Children pull this thigh shield off a toy dinosaur's right leg and push it back on, without tools. From the hip axis, x rearward, y up and z outward from the leg's middle plane, the leg offers a rectangular sleeve, 12.2 mm long in x and 5.5 mm high, that is open from z = 12.4 to 2.5, and two 2.75 mm holes at (-17, -9) and (7, -17), free down to z = 6.1. The thigh bulges to z = 11.6, a boot's top edge below rises from (-27, -52.5) to (12, -38.5), and a 27 mm disc with a 3 mm peg is to be glued on over the hip; plan for 100,000 a year.

Hooks that flex at every removal need a springy plastic, so the shield is ABS, injection moulded with a 1.8 mm wall. The inside doesn't follow the raised plate and trims, so the wall grows to 3.1 mm under the plate and 3.9 mm under the trims; these places set the cooling time and may show sink marks. Two blades, 1.3 mm thick and 5 mm wide, pass through the sleeve, and their 0.55 mm barbs catch behind its end at z = 2.5. The barbs have 45 degree flanks, so a firm pull releases them. Over 10 mm of free length they strain by 1.5 × 1.3 × 0.55 / 100 = 1.1 %, which is close to what ABS stands; shorter blades would take a set.

Barbs usually need slides in the mould. Here two windows in the roof let the outer half of the mould form their backs, and the glued disc hides them. Its seat is a round recess at z = 14.3, with a hole for the peg.

Two pegs, 2.5 mm across, enter the leg's holes and stop the shield from turning. The lower edge is notched and stays clear above the boot.

The model, in CadQuery:

```python
"""Thigh shield right.

The hip axis stands at HIP, with X rearward and Y up. Z = 0 is the shield's rim, 3.5 mm inward of the leg's middle plane.
The shield is drawn with Z outward and mirrored at the end, so the finished part's outside faces -Z: the brief's z is -Z - 3.5.
"""

import math
import cadquery as cq

HIP = (187, 109)
DRAFT, SLIGHT = 1.0, 0.6  # on walls; on ribs, posts and holes
PLATE = 1.8  # wall of the armour
SINK = 1.5  # bodies run this far past the parting plane and are trimmed there
TALL = 34  # reaches through any half shell
SEAM, SEAM_DEPTH = 0.8, 0.35  # engraved panel lines and wrinkles
GLUE = 0.15
LEAD = 0.3  # lead-in chamfer
PEG = 2.6


def section(y, low, high, wide, below, above, sink):
    """Half outline across Y: low to high in X and wide in Z. below, above: 2 is an ellipse, 4 is nearly square."""
    k0, k1 = (8 / 3 * (2 ** (-1 / n) - 0.5) for n in (below, above))
    mid, half, rise = (low + high) / 2, (high - low) / 2, wide + sink
    lean = min(math.tan(math.radians(2 * DRAFT)) * rise, 0.1 * half)
    a, b, c, d, e, f = (
        cq.Vector(x, y, z)
        for x, z in [
            (low, -sink), (low + lean, k0 * rise - sink), (mid - k0 * half, wide),
            (mid + k1 * half, wide), (high - lean, k1 * rise - sink), (high, -sink),
        ]
    )
    arch = cq.Edge.makeSpline(
        [a, (c + d) * 0.5, f],
        tangents=[(b - a) * 6, (d - c) * 3, (f - e) * 6],
        parameters=[0, 0.5, 1],
        scale=False,
    )
    return cq.Wire.assembleEdges([arch, cq.Edge.makeLine(f, a)])


def domed(row, depth, keep):
    """Rows that close an end over depth; keep is the share of the height that stays at the tip."""
    x, low, high, wide, *full = row
    mid, half = (low + high) / 2, (high - low) / 2
    return [(x + depth * (1 - math.sqrt(1 - f * f)), mid - half * (keep + (1 - keep) * f), mid + half * (keep + (1 - keep) * f), wide * f, *full)
            for f in (0.1, 0.25, 0.4, 0.55, 0.7, 0.82, 0.92, 1)]


def evened(rows, count):
    """Rows at even steps on curves that pass through the given ones without overshooting."""
    steps = [math.hypot(b[0] - a[0], max(abs(v - u) for u, v in zip(a[1:4], b[1:4]))) for a, b in zip(rows, rows[1:])]
    rates = [[(v - u) / h for u, v in zip(a, b)] for a, b, h in zip(rows, rows[1:], steps)]
    slopes = [rates[0], *([2 * p * q / (p + q) if p * q > 0 else 0 for p, q in zip(a, b)] for a, b in zip(rates, rates[1:])), rates[-1]]
    out = []
    for i in range(count):
        s, k = i * sum(steps) / (count - 1), 0
        while k < len(steps) - 1 and s > steps[k]:
            s, k = s - steps[k], k + 1
        t, h = s / steps[k], steps[k]
        out.append([(1 + 2 * t) * (1 - t) ** 2 * a + t * (1 - t) ** 2 * h * p + t * t * (3 - 2 * t) * b + t * t * (t - 1) * h * q
                    for a, b, p, q in zip(rows[k], rows[k + 1], slopes[k], slopes[k + 1])])
    return out


def form(grow=0.0):
    """The shield's sculpted half body, grown or shrunk all round."""
    rows = []
    for k, row in enumerate(SHIELD):
        a, b = SHIELD[max(k - 1, 0)], SHIELD[min(k + 1, len(SHIELD) - 1)]
        low, high, wide = (grow * math.hypot(1, (b[i] - a[i]) / (b[0] - a[0])) for i in (1, 2, 3))
        rows.append((row[0], row[1] - low, row[2] + high, row[3] + wide, row[4], row[5]))
    rows[0] = (rows[0][0] + 0.1 * grow, *rows[0][1:])
    tip = rows.pop()
    depth, keep = SHIELD_END
    rows += domed((tip[0] + grow, *tip[1:]), -(depth + grow), keep)[::-1]
    return cq.Solid.makeLoft([section(*row, SINK - 0.17 * grow) for row in evened(rows, 26)])


def outline(points, z=0.0, inset=0.0):
    """The corners at height z, with the edges between them moved inward by inset."""
    spots = [cq.Vector(x, y, z) for x, y in points]
    turn = math.copysign(1, sum(a.x * b.y - b.x * a.y for a, b in zip(spots, spots[1:] + spots[:1])))
    corners = []
    for k, p in enumerate(spots):
        u, v = (p - spots[k - 1]).normalized(), (spots[(k + 1) % len(spots)] - p).normalized()
        corners.append(p + cq.Vector(-u.y - v.y, u.x + v.x, 0) * (turn * inset / (1 + u.dot(v))))
    return corners


def prism(points, z0=-3.0, z1=TALL, draft=DRAFT, inset=0.0):
    """The outline at z0, narrowing by draft toward z1."""
    start = outline(points, z0, inset)
    end = outline(points, z1, inset + abs(z1 - z0) * math.tan(math.radians(draft)))
    loops = [start, end]
    for k in range(len(points)):
        loops.append([start[k - 1], start[k], end[k], end[k - 1]])
    faces = [cq.Face.makeFromWires(cq.Wire.makePolygon(loop, close=True)) for loop in loops]
    return cq.Solid.makeSolid(cq.Shell.makeShell(faces))


def band(points, width):
    """The outline of a strip along a line of points."""
    spots, left, right = [cq.Vector(x, y, 0) for x, y in points], [], []
    for k, p in enumerate(spots):
        u = (p - spots[k - 1] if k else spots[1] - p).normalized()
        v = (spots[k + 1] - p).normalized() if k + 1 < len(spots) else u
        side = cq.Vector(-u.y - v.y, u.x + v.x, 0) * (width / 2 / (1 + u.dot(v)))
        left.append(((p + side).x, (p + side).y))
        right.append(((p - side).x, (p - side).y))
    return left + right[::-1]


def turned(at, profile):
    """A solid of revolution about Z through at, from corners (radius, z)."""
    plane = cq.Plane((*at, 0), (0.6, 0.8, 0), (0.8, -0.6, 0))
    return cq.Workplane(plane).polyline(profile).close().revolve(360, (0, 0, 0), (0, 1, 0)).val()


def post(at, d, z0, z1, draft=DRAFT):
    """A round of diameter d at z0, narrowing by draft toward z1."""
    end = d / 2 - abs(z1 - z0) * math.tan(math.radians(draft))
    return turned(at, [(0, z0), (d / 2, z0), (end, z1), (0, z1)])


def pin(at, d, z0, z1, draft=0.0):
    """A round from z0 to z1, where it is d across and has a lead-in."""
    root = d / 2 + abs(z1 - z0) * math.tan(math.radians(draft))
    return turned(at, [(0, z0), (root, z0), (d / 2, z1 - math.copysign(LEAD, z1 - z0)), (d / 2 - LEAD, z1), (0, z1)])


def box(x0, x1, y0, y1):
    return [(x0, y0), (x1, y0), (x1, y1), (x0, y1)]


def shifted(points, dx, dy=0):
    return [(x + dx, y + dy) for x, y in points]


def relief(grow, outlines, draft):
    """Raised plates that follow the form: what lies within the outlines, out to the grown form."""
    return form(grow).intersect(*[prism(points, draft=draft) for points in outlines])


def engraving(grow, lines, rings=()):
    """Seams along lines and rings (centre, diameter), cut SEAM_DEPTH into the grown form."""
    stamps = [prism(band(line, SEAM), draft=0) for line in lines]
    stamps += [turned(at, box(d / 2 - SEAM / 2, d / 2 + SEAM / 2, -3, TALL)) for at, d in rings]
    return cq.Compound.makeCompound(stamps).cut(form(grow - SEAM_DEPTH))


PORT_PEG = 3
STANCE = 31.5  # from the middle to a leg's parting plane
SHIELD_PEGS, SHIELD_PEG_TIP = [(170, 100), (194, 92)], 6.3  # they locate the thigh shield
SLEEVE = (6.1, 2.75)
SLEEVE_END = 2.5
SHIELD_RIM = 28  # from the middle to the thigh shield's rim
# rows of (place in Y, low, high, half width, fullness below, fullness above), with low and high in X
SHIELD = [(64, 147.5, 197.5, 17.4, 2.9, 3), (80, 148.8, 202.5, 17.2, 2.9, 3), (95, 152.8, 214.5, 16.4, 2.8, 3.2), (110, 152.3, 220.5, 15.8, 2.5, 3.2),
          (124, 155.5, 219, 14.6, 2.3, 2.9),
          (135, 161, 216, 12.6, 2.2, 2.6), (153, 165.5, 213.5, 10.8, 2.1, 2.4)]
SHIELD_END = (12, 0.2)  # depth and keep of the rounded upper end
SHIELD_OUTLINE = [(140, 77), (151, 77), (154, 78.5), (159, 71.5), (168, 73), (173.5, 69), (181, 77), (190, 75.3), (195, 79.5), (210, 74), (228, 74), (228, 165),
                  (140, 165)]
SHIELD_PLATE = [(154, 83), (158.5, 103), (163, 119), (171, 129), (186, 131), (202, 124), (204, 107), (211, 107.5), (213, 103), (211, 96), (199.5, 93), (193.5, 83),
                (183, 90), (170, 90.5)]
SHIELD_TRIMS = [[(146, 76), (146, 81), (158, 87), (170, 89.8), (175.5, 89.8), (176, 93.5), (182, 92), (182, 88.5), (194, 80), (196, 86), (201, 91.5), (211, 94),
                 (212, 101), (215, 102), (217.5, 121), (226, 121), (226, 70), (199, 70), (191, 77.5), (180, 84.8),
                 (170, 86.3), (159, 83.8)], [(164.5, 83), (174, 84.3), (184, 80), (173.5, 67)], [(169.5, 121.5), (171, 126), (175, 127), (173.5, 123)]]
SHIELD_SEAMS = [shifted([(158.5, 90), (165.5, 94)], 0.45 * k, 2.2 * k) for k in range(6)]
TRIM_SEAMS = [[(168.8, 78.3), (173.5, 72), (180, 79.6)]]
DOME_SEAMS = [[(175, 135), (180, 138.5), (190, 138.5)], [(166, 136), (172, 143)], [(207, 131), (212, 126), (213, 115), (205, 109.5)],
              *([(x, 132.3), (x + 2.5, 136)] for x in (179, 182, 185, 188)), *([(205, y), (210.8, y - 1.5)] for y in (117, 119.7, 122.4))]
FIN_RIB = [(196.5, 129), (203.8, 146)]
SHIELD_FIN = [(187, 126), (201, 150), (205, 150.5), (209.5, 142), (202, 120)]
DISC, DISC_RING, DISC_SEAT, FIN_TOP = 27, 33, 17.8, 16.5
BLADE, BLADE_WIDTH, BARB = 1.3, 5, 0.55  # the shield's hooks: spring blades with 45 degree barbs, moulded through windows under the hip disc
BARB_LEVEL = STANCE - SHIELD_RIM + SLEEVE_END


def shield_hook(way):
    """The hook on that side of the hip's axis, as a block, and the window that forms the back of its blade and barb."""
    def block(start, end, half, z):
        return prism(shifted(box(*sorted((way * start, way * end)), -half, half), *HIP), z, TALL, -SLIGHT)

    def above(x, z, angle):
        normal = (way * math.cos(math.radians(angle)), 0, math.sin(math.radians(angle)))
        plane = cq.Plane((HIP[0] + way * x, HIP[1], z), (0, 1, 0), normal)
        return cq.Workplane(plane).rect(100, 100).extrude(60).val()

    edge, crest, tip = SLEEVE[0], SLEEVE[0] + BARB, BARB_LEVEL - BARB - 1.7
    hook = block(edge - BLADE, crest, BLADE_WIDTH / 2, tip).intersect(above(crest, tip + 1.4, 150))
    window = block(edge, crest + 1.2, BLADE_WIDTH / 2 + 0.4, BARB_LEVEL - BARB - 0.1).intersect(above(edge, BARB_LEVEL, 45))
    return hook, window


def shield_skin():
    skin = (
        cq.Workplane(obj=form())
        .cut(engraving(0, DOME_SEAMS))
        .union(relief(1.3, [SHIELD_PLATE], DRAFT))
        .cut(engraving(1.3, SHIELD_SEAMS))
        .union(relief(2.1, SHIELD_TRIMS, SLIGHT))
        .cut(engraving(2.1, TRIM_SEAMS, rings=[((170, 81), 3)]))
        .union(prism(SHIELD_FIN, -1, FIN_TOP, 3, -0.9))
        .union(prism(band(FIN_RIB, 1.6), FIN_TOP - 0.5, FIN_TOP + 0.5, 10))
        .union(turned(HIP, [(0, 14), (DISC_RING / 2 + 0.6, 14), (DISC_RING / 2, DISC_SEAT + 0.2), (DISC_RING / 2 - 1, DISC_SEAT + 1), (0, DISC_SEAT + 1)]))
        .intersect(prism(SHIELD_OUTLINE))
        .cut(post(HIP, DISC + 0.4, DISC_SEAT, TALL, -DRAFT))
        .cut(post(HIP, PORT_PEG + GLUE, 10, TALL, 0))
    )
    for way in (-1, 1):
        skin = skin.cut(shield_hook(way)[1])
    return skin


def shield_room():
    room = (
        cq.Workplane(obj=form(-PLATE))
        .union(prism(SHIELD_FIN, -2, FIN_TOP - PLATE, 3, PLATE - 0.9))
        .union(post(HIP, DISC + 1, 10, DISC_SEAT - PLATE))
    )
    for at in SHIELD_PEGS:
        room = room.cut(pin(at, PEG - 0.1, TALL, STANCE - SHIELD_RIM + SHIELD_PEG_TIP, SLIGHT))
    for way in (-1, 1):
        hook, window = shield_hook(way)
        room = room.cut(hook).cut(window)
    return room


# skin less room, trimmed at the parting plane
below = cq.Workplane(origin=(*HIP, -5)).box(200, 200, 10)
piece = shield_skin().cut(shield_room()).cut(below)

result = piece.mirror("XY")
```
